Inside a folding drone arm, three leads leave the end of a corrugated conduit, and nothing may pull on their plugs when the arm folds. Two of these pieces close round them in a tube of 32 mm bore. With the datum on the tube's axis at the clamp's middle, the conduit comes from the outboard side; it is 13 mm across, with grooves 12 mm in diameter and 1.2 mm wide. Two 4.5 mm leads lie 2.3 mm to either side of the axis, and a 3 mm lead 3.1 mm below it. M3 screws come in through the tube from above and below at the datum, and their tips stop 12.5 mm from the axis. The place is damp, and 1,200 pieces are needed a year.

One shape serves as both halves, turned over, so there is one piece to print and stock. That is why each half has a channel for the thin lead, though only one is used.

The pair is 31.6 mm across and slides into the 32 mm bore. Half of its 14 mm length is a pocket for the conduit, with a rib that drops into one groove, so the conduit is held by shape. The other half grips the leads. The channels match the leads while the halves are still 0.6 mm apart; two tapping screws then close them further and squeeze.

A 3.4 mm hole, 4.5 mm deep, takes the tip of each M3 screw, which carries the pull into the tube. Printed PA12 suits the small channels, rib and screw seats, needs no mould and doesn't cut the leads' jackets.

CAD program (CadQuery, mm):

```python
"""Lead clamp. One of two like halves that shut on the conduit's end and on the leads behind it. Two cross screws hold them in the inner tube,
so the fold pulls on no plug."""

import cadquery as cq

CLEAR = {2.5: 2.7, 3: 3.4, 4: 4.5, 5: 5.5, 6: 6.6, 8: 8.2}
ARM_LEADS = {"plus": (4.5, 0), "minus": (4.5, 180), "signal": (3, 270), "puck": (3, 90)}  # diameter, and place round the tube's axis
CONDUIT_D = 13
CONDUIT_GROOVE = (12, 1.2)
IN_CONDUIT = {"plus": 2.3, "minus": 2.3, "signal": 3.1}
LEAD_CLAMP_D, LEAD_CLAMP_L, LEAD_CLAMP_GAP, LEAD_CLAMP_SCREW = 31.6, 14, 0.6, (10.6, 4)  # the screw's place and seat


(place, head), end = LEAD_CLAMP_SCREW, LEAD_CLAMP_L / 2

power_leads = (
    cq.Workplane("YZ")
    .pushPoints([(-IN_CONDUIT["minus"], 0), (IN_CONDUIT["plus"], 0)])
    .circle(ARM_LEADS["plus"][0] / 2)
    .extrude(end, both=True)
)
signal_lead = (
    cq.Workplane("YZ")
    .center(0, IN_CONDUIT["signal"])
    .circle(ARM_LEADS["signal"][0] / 2)
    .extrude(end, both=True)
)
lead_slot = (
    cq.Workplane("YZ")
    .center(0, IN_CONDUIT["plus"] / 2)
    .rect(2 * IN_CONDUIT["plus"], IN_CONDUIT["plus"])
    .extrude(end, both=True)
)

# the conduit's pocket, with a rib that lies in one of its grooves
rib_start, rib_end = (end - CONDUIT_GROOVE[1]) / 2, (end + CONDUIT_GROOVE[1]) / 2
pocket = (
    cq.Workplane("XY")
    .polyline([
        (0, 0),
        (end, 0),
        (end, CONDUIT_D / 2),
        (rib_end, CONDUIT_D / 2),
        (rib_end, CONDUIT_GROOVE[0] / 2),
        (rib_start, CONDUIT_GROOVE[0] / 2),
        (rib_start, CONDUIT_D / 2),
        (0, CONDUIT_D / 2),
    ])
    .close()
    .revolve(360, (0, 0, 0), (1, 0, 0))
)

upper_half = cq.Workplane("XY", origin=(0, 0, LEAD_CLAMP_GAP / 2)).box(
    2 * LEAD_CLAMP_D, 2 * LEAD_CLAMP_D, LEAD_CLAMP_D, centered=(True, True, False)
)

clamp = (
    cq.Workplane("YZ")
    .circle(LEAD_CLAMP_D / 2)
    .extrude(end, both=True)
    .cut(power_leads)
    .cut(signal_lead)
    .cut(lead_slot)
    .cut(pocket)
    .intersect(upper_half)
    .cut(cq.Workplane("XY", origin=(0, place, 0)).circle(3.2 / 2).extrude(head))
    .cut(cq.Workplane("XY", origin=(0, place, head)).circle(6.2 / 2).extrude(LEAD_CLAMP_D))
    .cut(cq.Workplane("XY", origin=(0, -place, 0)).circle(2.3 / 2).extrude(LEAD_CLAMP_D))
    .cut(cq.Workplane("XY", origin=(0, 0, LEAD_CLAMP_D / 2)).circle(CLEAR[3] / 2).extrude(-4.5))
)

result = clamp
```
